Two small gear motors turn the valve spools of a hydraulic damper. Design the one part that holds both.

Datum: the cylinder's axis, and the underside of the spool plate, which closes the valve block. The spools come down through the plate 10 mm left and right of the axis and 20 mm behind it. Each gearhead is 10 wide, 12 deep and 9 mm high, with its top 8.8 mm below the plate. Between lie ring magnets, 9 mm across, 4.8 to 6.8 mm below the plate, and a tiny set screw in each spool at 2.8 mm, which a key must reach from the outer front.

Two M2 × 12 cap screws go up through the plate, which is 1.2 mm thick, at 5 mm each side, 25.4 mm behind the axis, into 5.5 mm of thread. The cylinder's radius is 14.5 mm. A cover leaves 17 mm to each side and 28 mm behind. A stalled motor twists with 0.17 N m. Build quantity: 1,500 a year.

Glue alone should not take a motor's stall torque, so each gearhead lies in a slot 10.2 mm wide, whose walls bear it: 0.17 N m is a couple of about 20 N. Elastic glue only fills the 0.1 mm of play a side and lets the shaft follow its spool.

The body is milled from 7075, since the outer slot walls are only 1.3 mm thick. It is hollowed in front to a 14.6 mm radius, to clear the cylinder. The slots end at the gearheads' top faces and so set their height. Above them, 9.6 mm bores leave 0.3 mm round the magnets.

Only a narrow foot, 3.8 mm wide and 5 mm high, reaches the plate, which leaves the spools' set screws open to a key. The M2 screws pass through this foot. Their heads sit under a 1.5 mm deck in a well open to the rear and below, and 4.3 mm of thread hold in the block. They are tightened before the motors go in, as the gearheads then cover nearly half of each key socket.

The model, in CadQuery:

```python
"""Motor cradle. Its foot stands on the spool plate, and the plate's screws hold both.

The z axis is the cylinder's, and the plate's underside lies at z = 53.79. Forward is +y.
"""

import cadquery as cq

SIDES = (-1, 1)
CYLINDER_D = 29
BLOCK_FOOT = 55
BLOCK_BACK = -28
VALVE_X = 10
VALVE_Y = -20
PLATE_T = 1.21
PLATE_SCREW = (5, -25.4)
PLATE_HOLE = 2.2
MOTOR_Z = 45
MOTOR_T = 10
MOTOR_GEARS = 9
CRADLE_HALF, CRADLE_SPAN, CRADLE_DECK, CRADLE_GAP, CRADLE_BORE = 16.4, (-27.4, -13.5), (47.3, 48.8), 0.1, 9.6
CRADLE_WELL, CRADLE_WELL_R, CRADLE_FOOT = (18, 10), 2.5, 3.8  # the well opens the way to the two screws


def level(z):
    return cq.Workplane("XY", origin=(0, 0, z))


low, top, (under, over), half = MOTOR_Z - MOTOR_GEARS, BLOCK_FOOT - PLATE_T, CRADLE_DECK, MOTOR_T / 2 + CRADLE_GAP
back, front = CRADLE_SPAN

body = (
    level(low)
    .center(0, (back + front) / 2)
    .rect(2 * CRADLE_HALF, front - back)
    .extrude(over - low)
    .edges("|Z")
    .fillet(0.5)
    .cut(level(low).circle(CYLINDER_D / 2 + CRADLE_GAP).extrude(over - low))
)
foot = (
    level(over)
    .center(0, PLATE_SCREW[1])
    .slot2D(2 * PLATE_SCREW[0] + CRADLE_FOOT, CRADLE_FOOT)
    .extrude(top - over)
)
well = (
    level(low)
    .center(0, back)
    .rect(*CRADLE_WELL)
    .extrude(under - low)
    .edges("|Z")
    .fillet(CRADLE_WELL_R)
)
motors = (
    level(low)
    .pushPoints([(s * VALVE_X, BLOCK_BACK / 2) for s in SIDES])
    .rect(2 * half, -BLOCK_BACK)
    .extrude(MOTOR_Z - low)
)
bores = (
    level(low)
    .pushPoints([(s * VALVE_X, VALVE_Y) for s in SIDES])
    .circle(CRADLE_BORE / 2)
    .extrude(top - low)
)
screws = (
    level(low)
    .pushPoints([(s * PLATE_SCREW[0], PLATE_SCREW[1]) for s in SIDES])
    .circle(PLATE_HOLE / 2)
    .extrude(top - low)
)

result = body.union(foot).cut(well).cut(motors).cut(bores).cut(screws)
```
